We need the cover that closes the gear room of an indexing table and carries one end of two gear shafts. Positions are y to the rear and z up from the bed. The housing's joint face runs from y -114 to 171 and up to z 175. Its opening reaches from y -92 to 163 and up to z 153. Its floor lies at z 22 as far as y 28, then slopes to z 10 at y 40, and its lower rear corner is bevelled by 15.5 mm. Oil stands to z 124.

The input shaft, at y -40, z 92, has a 25 x 52 x 15 ball bearing with a 25 x 40 x 7 lip seal outside it. The countershaft, at y 16.7, z 70.4, has a 20 x 42 x 12 one. Both bearings' inner faces lie 1 mm outside the joint plane, and both shafts' other bearings sit in the housing. A pulley hub starts 33 mm outside that plane.

Outside hangs a belt case with a 12.6 kg motor. It centres on the input axis by a 70 mm bore and takes four M8 on a 120 mm square. Belt pull reaches 360 N. 600 a year.

Two bearing seats, a spigot and an oil-tight rim in one piece suit sand-cast iron, milled and bored afterwards. The cover is 23 mm thick at the rim and bosses, and pocketed to a 12 mm wall between them. A 20 mm rib stays at full thickness where two of the belt case's screws would otherwise meet the thin wall.

The shafts must line up with bores in the housing, so two 10 mm dowels locate the cover and eight M8 screws only clamp it. A 2 mm O-ring lies in a groove 1.5 deep and is squeezed by 0.5. Two M8 threads beside the dowels let screws push the cover off.

The spigot stands out 8 mm, which leaves 2 mm to the pulley hub. It centres the belt case and gives the lip seal its length. Behind each bearing a 3 mm shoulder takes the outer ring. The lower edge stops 1 mm above the bed, so that it never carries the table.

The model, in FreeCAD:

```python
"""Drive cover. Its joint face lies on z = 0, its outer side toward -z; x is the brief's y, and y the brief's z."""

import math
import FreeCAD as App
import Part
from FreeCAD import Vector

STATIONS = 8
STEP = 360 / STATIONS
DOWEL_D = 10
FOLLOWER_R = 105.5
DOWEL_SLIP_D = DOWEL_D + 0.03  # F7, in the piece that lifts off its dowels
SLIP = 0.03
BORE_STOCK = 3  # cast onto the faces and into the bores that are machined
DRAFT, POCKET_DRAFT, CORNER_R, COVE_R, EDGE_R = 1, 2, 5, 4, 2
LEAN = math.tan(math.radians(DRAFT))
LEAD_IN = 0.8
CUT_EDGE = 0.4  # cut edges that a hand meets are broken
HOUSING_TOP = 175
FRONT_Y = -114
REAR_Y = 171
FACE_X = -201
WALL, FLOOR = 9, 10
TROUGH_REAR = 163
CASE_THREAD = 15
COVER_T = 23
COVER_LAND, COVER_WALL, COVER_SINK, COVER_SINK_D = 22, 12, 9, 14  # the land is the joint face where screws pass
COVER_SCREWS = [(163.5, 10.5), (160.5, 164.5), (78, 164.5), (-4, 164.5), (-84, 164.5), (-104.5, 88), (-105, 10.5), (18, 10.5)]
COVER_DOWELS, COVER_DOWEL_L = [(120, 164.5), (-60, 10.5)], 30  # captive between two blind holes
COVER_JACKS = [(138, 164.5), (-78, 10.5)]  # M8 threads beside them, in which two of its screws push the cover off
CORD_GROOVE_W = 2.7
CORD_GROOVE_DEPTH = 1.5
CORD_OUT = 3.5
CAM_Y, CAM_Z = FOLLOWER_R * math.cos(math.radians(STEP / 2)), 76
INPUT_SEAL = (25, 40, 7)
CAM_MODULE = 2
CAM_TEETH = 60
CAM_PINION_TEETH = 21
INPUT_MODULE = 1.25
COUNTER_TEETH = 70
INPUT_TEETH = 27
INPUT_Y, DRIVE_Z = -40, 92
COVER_BEARING_X = FACE_X - 1  # the inner face of both bearings in the drive cover
BEARING_SHOULDER = 3
SMALL_BEARING, INPUT_BEARING = (20, 42, 12), (25, 52, 15)  # 6004 and 6205
CASE_SPIGOT_D, CASE_SCREWS = 70, 120  # a square, so that the drive can be turned down
PITCH = {4: 0.7, 5: 0.8, 6: 1, 8: 1.25, 10: 1.5}
M8_CLEAR = 9
HOLE_EDGE = 0.3
Z_AXIS = Vector(0, 0, 1)
FLIP = App.Rotation(Vector(1, 0, 0), 180)


def polar(radius, angle, centre=(0, 0)):
    return centre[0] + radius * math.cos(math.radians(angle)), centre[1] + radius * math.sin(math.radians(angle))


def bearing_of(a, b):
    return math.degrees(math.atan2(b[1] - a[1], b[0] - a[0]))


CAM_AT, INPUT_AT = (CAM_Y, CAM_Z), (INPUT_Y, DRIVE_Z)
CAM_CENTRES = CAM_MODULE * (CAM_TEETH + CAM_PINION_TEETH) / 2
INPUT_CENTRES = INPUT_MODULE * (COUNTER_TEETH + INPUT_TEETH) / 2
SPAN = math.dist(CAM_AT, INPUT_AT)
COUNTER_LINE = bearing_of(CAM_AT, INPUT_AT) + math.degrees(math.acos((CAM_CENTRES**2 + SPAN**2 - INPUT_CENTRES**2) / (2 * CAM_CENTRES * SPAN)))
COUNTER_AT = polar(CAM_CENTRES, COUNTER_LINE, CAM_AT)


# A smooth outline is a list of discs (x, y, radius), anticlockwise, joined by their tangents.
# The radius is negative where the outline is hollow, so an offset just adds to every radius.


def rounded(points, radius):
    """The discs in the corners of a polygon."""
    discs = []
    for i, (x, y) in enumerate(points):
        before, after = points[i - 1], points[(i + 1) % len(points)]
        u = Vector(x - before[0], y - before[1], 0).normalize()
        v = Vector(after[0] - x, after[1] - y, 0).normalize()
        turn = u.cross(v).z
        centre = Vector(x, y, 0) + (v - u) * (radius / abs(turn))
        discs.append((centre.x, centre.y, math.copysign(radius, turn)))
    return discs


def grown(discs, out):
    return [(x, y, r + out) for x, y, r in discs]


def rim(disc, angle, z):
    return Vector(*polar(disc[2], angle, disc[:2]), z)


def spans(discs):
    """The angles at which the outline reaches and leaves each disc."""
    leave = []
    for a, b in zip(discs, discs[1:] + discs[:1]):
        lean = round((a[2] - b[2]) / math.dist(a[:2], b[:2]), 12)
        leave.append(bearing_of(a, b) - math.degrees(math.acos(lean)))
    angles = []
    for i, disc in enumerate(discs):
        start, end = leave[i - 1], leave[i]
        sweep = (end - start) % 360 if disc[2] > 0 else -((start - end) % 360)
        angles.append((start, start + sweep))
    return angles


def outline(discs, z=0):
    """The face inside a smooth outline."""
    edges = []
    for disc, after, (start, end) in zip(discs, discs[1:] + discs[:1], spans(discs)):
        x, y, r = disc
        turn = 0 if r > 0 else 180
        edges.append(Part.makeCircle(abs(r), Vector(x, y, z), Z_AXIS, min(start, end) + turn, max(start, end) + turn))
        p, q = rim(disc, end, z), rim(after, end, z)
        if p.distanceToPoint(q) > 1e-6:
            edges.append(Part.makeLine(p, q))
    return Part.Face(Part.Wire(edges))


def drawn(discs, end, start=0, angle=DRAFT, cove=0):
    """A body on that plan which narrows with the draft, from the height start to end, where a cove rounds its edge."""
    lean = math.radians(angle)
    inset = abs(end - start) * math.tan(lean)
    way = math.copysign(1, end - start)
    profile = [(0, start), (inset, end)]  # inset from the plan, height
    if cove:
        setback = cove * math.tan(math.pi / 4 - lean / 2)
        middle = math.pi / 4 + lean / 2
        profile = [
            (0, start),
            (inset - setback * math.sin(lean), end - way * setback * math.cos(lean)),
            (inset + setback - cove * math.cos(middle), end - way * cove * (1 - math.sin(middle))),
            (inset + setback, end),
        ]

    def section(disc, at):
        """The edges of the side, at that angle on a disc."""
        x, y, r = disc
        points = [rim((x, y, r - inward), at, z) for inward, z in profile]
        edges = [Part.makeLine(points[0], points[1])]
        if cove:
            edges.append(Part.Arc(*points[1:]).toShape())
        return edges

    faces = [outline(discs, start)]
    for disc, after, (a, b) in zip(discs, discs[1:] + discs[:1], spans(discs)):
        centre = Vector(disc[0], disc[1], 0)
        faces += [edge.revolve(centre, Z_AXIS, abs(b - a)) for edge in section(disc, min(a, b))]
        along = rim(after, b, start) - rim(disc, b, start)
        if along.Length > 1e-6:
            faces += [edge.extrude(along) for edge in section(disc, b)]
    faces.append(outline(grown(discs, -profile[-1][0]), end))
    skin = Part.Compound(faces)
    skin.sewShape()
    shell = skin.Shells[0]
    if shell.Volume < 0:  # its faces look inwards
        shell.reverse()
    return Part.makeSolid(shell)


def turned(*points):
    """A closed profile of (radius, height), revolved about Z."""
    corners = [Vector(r, 0, z) for r, z in points]
    return Part.Face(Part.makePolygon(corners + corners[:1])).revolve(Vector(0, 0, 0), Z_AXIS, 360)


def drilled(d, depth):
    """A blind hole down from z = 0, with its chamfer and the drill's point."""
    return turned((0, 0), (d / 2 + HOLE_EDGE, 0), (d / 2, -HOLE_EDGE), (d / 2, -depth), (0, -depth - 0.3 * d))


def tapped(d, depth):
    """A blind coarse thread down from z = 0; the core hole goes three pitches further."""
    pitch = PITCH[d]
    core, end = (d - pitch) / 2, depth + 3 * pitch
    return turned((0, 0), (d / 2, 0), (d / 2, -depth), (core, -depth), (core, -end), (0, -end - 0.6 * core))


def gear_mouth(out=0):
    """The opening that the drive cover closes, in y and z"""
    front, top, corner = FRONT_Y + COVER_LAND, HOUSING_TOP - COVER_LAND, 15.5
    points = [(front, COVER_LAND), (28, COVER_LAND), (28 + COVER_LAND - FLOOR, FLOOR), (TROUGH_REAR - corner, FLOOR), (TROUGH_REAR, FLOOR + corner), (TROUGH_REAR, top), (front, top)]
    return grown(rounded(points, CORNER_R + 5), out)


def seat(d, depth, edge=LEAD_IN):
    """A bore down from z = 0, with its lead-in."""
    return turned((0, 0), (d / 2 + edge, 0), (d / 2, -edge), (d / 2, -depth), (0, -depth))


CASE_SCREWS_AT = [(INPUT_Y + y * CASE_SCREWS / 2, DRIVE_Z + z * CASE_SCREWS / 2) for y in (-1, 1) for z in (-1, 1)]
COVER_DOWEL_DEPTH = COVER_DOWEL_L / 2 + 1
SPIGOT_L = INPUT_SEAL[2] + 1
COVER_SEATS = [(at, d, FACE_X - COVER_BEARING_X + width) for at, (_, d, width) in ((INPUT_AT, INPUT_BEARING), (COUNTER_AT, SMALL_BEARING))]  # place, bore, depth


def cover_pockets():
    """Inside the cover, round the bosses of its bearings and the rib between two of the belt case's screws"""
    radius = CORNER_R + 1
    mouth = gear_mouth(-2)
    input_boss, counter_boss = [(*at, -(d / 2 + WALL + 2)) for at, d, _ in COVER_SEATS]
    rib = CASE_SCREWS_AT[-1][0]
    left, right = rib - WALL - 1 - radius, rib + WALL + 1 + radius
    low, high = COVER_LAND + 2 + radius, HOUSING_TOP - COVER_LAND - 2 - radius

    def beside(disc, x, side):
        """The corner at x that touches a hollow disc, above or below its centre."""
        return x, disc[1] + side * math.sqrt((radius - disc[2])**2 - (x - disc[0])**2), radius

    # the corners between the two bosses
    a, b = radius - input_boss[2], radius - counter_boss[2]
    spread = math.degrees(math.acos((a**2 + INPUT_CENTRES**2 - b**2) / (2 * a * INPUT_CENTRES)))
    line = bearing_of(INPUT_AT, COUNTER_AT)
    under_bosses = (*polar(a, line - spread, INPUT_AT), radius)
    over_bosses = (*polar(a, line + spread, INPUT_AT), radius)

    front = [
        mouth[0], (left, low, radius), beside(counter_boss, left, -1), counter_boss, under_bosses, input_boss,
        over_bosses, counter_boss, beside(counter_boss, left, 1), (left, high, radius), mouth[6],
    ]
    rear = [
        (right, high, radius), beside(counter_boss, right, 1), counter_boss, beside(counter_boss, right, -1),
        beside(mouth[1], right, 1), *mouth[1:6],
    ]
    return [drawn(plan, COVER_WALL - COVER_T, BORE_STOCK, POCKET_DRAFT, COVE_R) for plan in (front, rear)]


def from_outside(tool, at, z=-COVER_T):
    """A tool that goes in from the outer face."""
    return tool.transformed(App.Placement(Vector(*at, z), FLIP).toMatrix())


# the plate narrows towards the joint face, from the plan of the casting, which lies outside the outer face by the stock
spread = HOUSING_TOP * LEAN
plan = rounded([(FRONT_Y - spread, 1), (REAR_Y + spread, 1), (REAR_Y, HOUSING_TOP), (FRONT_Y, HOUSING_TOP)], EDGE_R)
plate = drawn(grown(plan, -BORE_STOCK * LEAN), 0, -COVER_T)
plate = plate.makeChamfer(CUT_EDGE, [e for e in plate.Edges if min(abs(e.CenterOfMass.z), abs(e.CenterOfMass.z + COVER_T)) < 0.01])

# the spigot that centres the belt case
spigot_r, spigot_end = (CASE_SPIGOT_D - SLIP) / 2, -COVER_T - SPIGOT_L
spigot = turned((0, spigot_end), (spigot_r - LEAD_IN, spigot_end), (spigot_r, spigot_end + LEAD_IN), (spigot_r, -COVER_T), (0, -COVER_T))
cover = plate.fuse(spigot.translated(Vector(*INPUT_AT, 0))).removeSplitter()

cover = cover.cut(cover_pockets())
for at, d, depth in COVER_SEATS:
    cover = cover.cut(seat(d, depth).translated(Vector(*at, 0)))
    cover = cover.cut(Part.makeCylinder(d / 2 - BEARING_SHOULDER, depth + 2, Vector(*at, -depth - 2)))
cover = cover.cut(from_outside(seat(INPUT_SEAL[1], COVER_T), INPUT_AT, spigot_end))

groove = outline(gear_mouth(CORD_OUT + CORD_GROOVE_W / 2)).extrude(Vector(0, 0, -CORD_GROOVE_DEPTH))
groove = groove.cut(outline(gear_mouth(CORD_OUT - CORD_GROOVE_W / 2)).extrude(Vector(0, 0, -CORD_GROOVE_DEPTH)))
cover = cover.cut(groove)

screw_hole = turned(
    (0, 0), (COVER_SINK_D / 2 + HOLE_EDGE, 0), (COVER_SINK_D / 2, -HOLE_EDGE), (COVER_SINK_D / 2, -COVER_SINK),
    (M8_CLEAR / 2, -COVER_SINK), (M8_CLEAR / 2, -COVER_T), (0, -COVER_T),
)
holes = [from_outside(screw_hole, at) for at in COVER_SCREWS]
holes += [drilled(DOWEL_SLIP_D, COVER_DOWEL_DEPTH).translated(Vector(*at, 0)) for at in COVER_DOWELS]
holes += [from_outside(seat(8, COVER_T, HOLE_EDGE), at) for at in COVER_JACKS]
holes += [from_outside(tapped(8, CASE_THREAD), at) for at in CASE_SCREWS_AT]
cover = cover.cut(holes)

result = cover
Part.show(result)
```
